We need the beam that carries a spray gantry's moving head. It is 1,040 mm long and supported near its ends. Heights count from the drive pulleys' axis, widths from the beam's middle.

- Front: a 20 mm rail, centred at height 0, seated 32.5 mm out, M5 screws at 60 mm pitch.
- A 25 mm belt runs with its back at +20 and returns at -20.
- Moving inside: belt clamps 38 mm wide, from +12 to +27.5; a 20 mm wide stop bar from -8.2 to +11.8; 8 mm blades that rise out of the top.
- A fixed buffer at each end, centred at +2, swells to 27 mm.
- The carriage passes at +36.
- End housings: M5 at ±25, heights +27.5 and -24, with 7 mm locating sleeves at the lower pair.
- Supports meet the underside at -30, with a 6 mm key and one M5 screw.

Moving load: 7.2 kg. Make 80 a year; 160 more beams of 1,000 mm share the section.

The beam needs many lengthwise features and few cross cuts, and about 243 m a year shares the section. That suits an extrusion in 6063-T6.

The section is 65 x 65 mm. A 41 mm channel holds the clamps, with a 10 mm slot above for the blades. Below it a trough of 15 mm radius leaves 1.5 mm round the swollen buffer. Ledges topped at +11 guide the clamps in during assembly and stay 1 mm below them in use. The belt returns through a closed void.

T-slots with 6.2 mm mouths run along both sides and the underside. They take the rail's nuts and the support's key, and leave one side free.

An extruded face is not true enough for a rail, so the face and its two ribs carry 0.8 mm of stock. Milling leaves a seat 20.1 mm wide, with its lower flank as the datum, and opens the top slot. Four ports come out at 4.2 mm, ready for M5 threads 18 mm deep. Only the sleeve holes are reamed.

The model, in CadQuery:

```python
"""Cross profile."""

import math
import cadquery as cq

CROSS_LENGTH = 1040
M3, M4, M5, M6 = 3, 4, 5, 6
CORE = {M3: 2.5, M4: 3.3, M5: 4.2, M6: 5}
POINT_ANGLE = 140
FINE_LEAD = 0.3
WIDTH, UNDER, TOP, CORNER_R = 65, 30, 35, 2.5
SIDE = WIDTH / 2
TOP_SLOT = 10
GROOVE_AT, GROOVE_W, GROOVE_DEPTH = 14.5, 3.5, 2.8
BEAD_AT, BEAD_R = 26.5, 0.8
SLOT_MOUTH = 6.2
SLOT_W, SIDE_LIP, SIDE_ROOM, FOOT_LIP, FOOT_ROOM = 12.6, 3, 7, 2, 4.6
WALL, CHANNEL_W, CHANNEL_FLOOR, CHANNEL_ROOF = 2, 41, -5.5, 30.4
TROUGH_R, LEDGE_W, SLIDE_GAP = 15, 3.5, 1  # stop bar and clamps slide in on trough and ledges, and run clear above them
PORT_PITCH, PORT_HEIGHTS = 50, (27.5, -24)
PORT_THREAD = 18
PORTS = [(s * PORT_PITCH / 2, z) for z in PORT_HEIGHTS for s in (-1, 1)]
SLEEVE_D = 7
SLEEVE_DEPTH = 1.6
SLEEVE_PILOT = 0.5
SLEEVES = PORTS[2:]
RAIL_W = 20
RIB_H, RAIL_PLAY, SEAT_STOCK = 2, 0.1, 0.8  # the seat is milled between two ribs, and the lower one is the datum edge
PULLEY_D = 37
BELT_IN = PULLEY_D / 2
BUFFER_Z = 2
CLAMP_T = 6.5
CLAMP_SOLE = BELT_IN - CLAMP_T

length = CROSS_LENGTH


def end_plane(s=-1):
    """The section plane at one end of the profile."""
    return cq.Workplane("YZ", origin=(s * length / 2, 0, 0))


def window(a0, a1, b0, b1):
    """A bar of the full length, its rectangle given between its edges."""
    return (
        end_plane()
        .center((a0 + a1) / 2, (b0 + b1) / 2)
        .rect(abs(a1 - a0), abs(b1 - b0))
        .extrude(length)
    )


def rods(points, r):
    """Round bars of the full length."""
    return end_plane().pushPoints(points).circle(r).extrude(length)


def rounded_bars(points, w, h, r):
    """Rectangular bars of the full length with rounded corners."""
    return end_plane().pushPoints(points).rect(w, h).extrude(length).edges("|X").fillet(r)


def cone_height(d, angle=POINT_ANGLE):
    return d / 2 / math.tan(math.radians(angle / 2))


def turned(outline):
    """A solid of revolution about Z from (radius, z) corners."""
    return cq.Workplane("XZ").polyline(outline).close().revolve(360, (0, 0, 0), (0, 1, 0))


def reamed(d, depth, pilot=1):
    """The room of a blind reamed hole, with its lead-in and pilot."""
    r, floor = round(d - 0.2, 1) / 2, -depth - pilot
    return turned([(0, 0), (0, floor - cone_height(2 * r)), (r, floor), (r, -depth), (d / 2, -depth), (d / 2, -FINE_LEAD), (d / 2 + FINE_LEAD, 0)])


def extrusion():
    """The extrusion: belt channel with trough and ledges, return void, rail ribs, three T-slots and four screw ports."""
    inner, slot = CHANNEL_W / 2, SLOT_W / 2
    skin, rib, seat = GROOVE_DEPTH + WALL, GROOVE_AT - GROOVE_W / 2, RAIL_W / 2 - SEAT_STOCK

    return_void = (
        window(-inner, inner, skin - UNDER, CHANNEL_FLOOR - WALL)
        .cut(window(-slot - WALL, slot + WALL, -UNDER, FOOT_LIP + FOOT_ROOM + WALL - UNDER))
        .cut(rods([(0, BUFFER_Z)], TROUGH_R + WALL))
        .edges("|X").fillet(1)
    )
    channel = (
        window(-inner, inner, CHANNEL_FLOOR, CHANNEL_ROOF)
        .union(rods([(0, BUFFER_Z)], TROUGH_R))
        .edges("|X").fillet(1)
    )
    body = (
        window(-SIDE, SIDE, -UNDER, TOP)
        .edges("|X").fillet(CORNER_R)
        .cut(return_void)
        .cut(channel)
    )
    for s in (-1, 1):
        upper_void = window(s * (inner + WALL), s * (SIDE - skin), slot + WALL, PORTS[0][1] - M5)
        lower_void = window(s * (inner + WALL), s * (SIDE - skin), -slot - WALL, PORTS[-1][1] + M5)
        body = body.cut(upper_void.edges("|X").fillet(1)).cut(lower_void.edges("|X").fillet(1))

    ledges = [(s * (inner - (LEDGE_W - WALL / 2) / 2), CLAMP_SOLE - SLIDE_GAP - WALL / 2) for s in (-1, 1)]
    body = (
        body
        .union(rounded_bars(ledges, LEDGE_W + WALL / 2, WALL, 0.5))
        .union(window(-SIDE - RIB_H, -SIDE, -rib, rib))
        .cut(window(-SIDE - RIB_H, -SIDE - SEAT_STOCK, -seat, seat))
        .cut(window(-SLOT_MOUTH / 2, SLOT_MOUTH / 2, -UNDER, FOOT_LIP - UNDER))
        .cut(window(-slot, slot, FOOT_LIP - UNDER, FOOT_LIP + FOOT_ROOM - UNDER))
    )
    for s in (-1, 1):
        body = (
            body
            .cut(window(s * (SIDE + RIB_H), s * (SIDE - SIDE_LIP), -SLOT_MOUTH / 2, SLOT_MOUTH / 2))
            .cut(window(s * (SIDE - SIDE_LIP), s * (SIDE - SIDE_LIP - SIDE_ROOM), -slot, slot))
            .cut(rounded_bars([(s * GROOVE_AT, TOP), (s * GROOVE_AT, -UNDER)], GROOVE_W, 2 * GROOVE_DEPTH, 0.5))
            .cut(rounded_bars([(s * SIDE, GROOVE_AT), (s * SIDE, -GROOVE_AT)], 2 * GROOVE_DEPTH, GROOVE_W, 0.5))
            .cut(rods([(s * BEAD_AT, TOP), (s * SIDE, TOP - SIDE + BEAD_AT)], BEAD_R))
        )
    return body.cut(rods(PORTS, CORE[M5] / 2))


sleeve_hole = reamed(SLEEVE_D, SLEEVE_DEPTH, SLEEVE_PILOT)
lower, upper, crest = -RAIL_W / 2, RAIL_W / 2 + RAIL_PLAY, -SIDE - RIB_H

# Top slot, and the seat of the EGR20R rail with its lead-in
rail_seat = (
    end_plane()
    .polyline([(-SIDE, lower), (-SIDE, upper), (crest + FINE_LEAD, upper), (crest, upper + FINE_LEAD),
               (crest, lower - FINE_LEAD), (crest + FINE_LEAD, lower)])
    .close()
    .extrude(length)
)
piece = (
    extrusion()
    .cut(window(-TOP_SLOT / 2, TOP_SLOT / 2, CHANNEL_ROOF, TOP))
    .cut(rail_seat)
)
for s in (-1, 1):
    piece = piece.cut(end_plane(s).pushPoints(PORTS).circle(M5 / 2).extrude(-s * PORT_THREAD))
    for y, z in SLEEVES:
        piece = piece.cut(sleeve_hole.rotate((0, 0, 0), (0, 1, 0), s * 90).translate((s * length / 2, y, z)))

result = piece
```
